Behind the monitor of an arcade tower stands a shallow lit box, and this is its front. It is welded inside a rim that leaves 907 x 661 mm with 108.5 mm corner radii; the monitor, 732 x 438 mm, hangs centrally 2 mm in front of it on a 400 x 280 mm hump that reaches to the box's back, where cables and an earth stud (45 mm beside and 185 mm below the centre) must stay within a fitter's reach. Two rings of 12 mm square light strip are stuck on the front, 910 x 664 and 792 x 536 mm outside, each fed by a thin lead at its bottom centre, and weight should be saved because the box hangs high on a machine that must not tip; 120 are made a year.

One large opening answers most of this. At 702 x 408 mm it lies 15 mm inside the monitor's edge all round, so nobody sees it. It passes the hump with room to spare and leaves the earth stud and cables open to the hand until the monitor goes on. It also takes out 702 x 408 x 1.5 mm of steel, 3.4 kg, and leaves about 3.6 kg.

The remaining frame is over 100 mm wide, enough for both light rings. Two 5 mm holes on the centreline, 262 and 326 mm below the middle, lie under the strips, which hide the leads. The lower one keeps 2 mm of metal to the edge, more than the sheet's thickness.

DC01 sheet of 1.5 mm is laser cut flat, welded in the rim and powder coated. No folds are needed, because the rim stiffens the edge.

The part in FreeCAD (millimetres):

```python
"""Surround face."""

import FreeCAD as App
import Part
from FreeCAD import Vector

SHEET = 1.5
LEAD_HOLE = 5  # under each light, for its lead, which is potted in it with the light's adhesive
RING_FLEX = 12  # square flex for the surround's two rings: flex bends only across its strip, which stands upright in it
SURROUND = (910, 664, 110, 40)
INNER_RING = 792, 536, 60
MONITOR = (732, 438, 33)
MONITOR_LAP = 15


def flat(w, h, r, t, *holes):
    """A plate with round corners on z = 0; holes are (diameter, points)."""
    plate = Part.makeBox(w, h, t, Vector(-w / 2, -h / 2, 0))
    plate = plate.makeFillet(r, [e for e in plate.Edges if e.BoundBox.ZLength > t / 2])
    for d, points in holes:
        plate = plate.cut([Part.makeCylinder(d / 2, t, Vector(x, y, 0)) for x, y in points])
    return plate


def lid(box, *holes):
    """The face or back that is welded inside a rim."""
    return flat(box[0] - 2 * SHEET, box[1] - 2 * SHEET, box[2] - SHEET, SHEET, *holes)


RING_LEADS = [(0, (RING_FLEX - h) / 2) for h in (SURROUND[1], INNER_RING[1])]

face = lid(SURROUND, (LEAD_HOLE, RING_LEADS)).cut(
    flat(MONITOR[0] - 2 * MONITOR_LAP, MONITOR[1] - 2 * MONITOR_LAP, 10, SHEET)
)

result = face
Part.show(result)
```
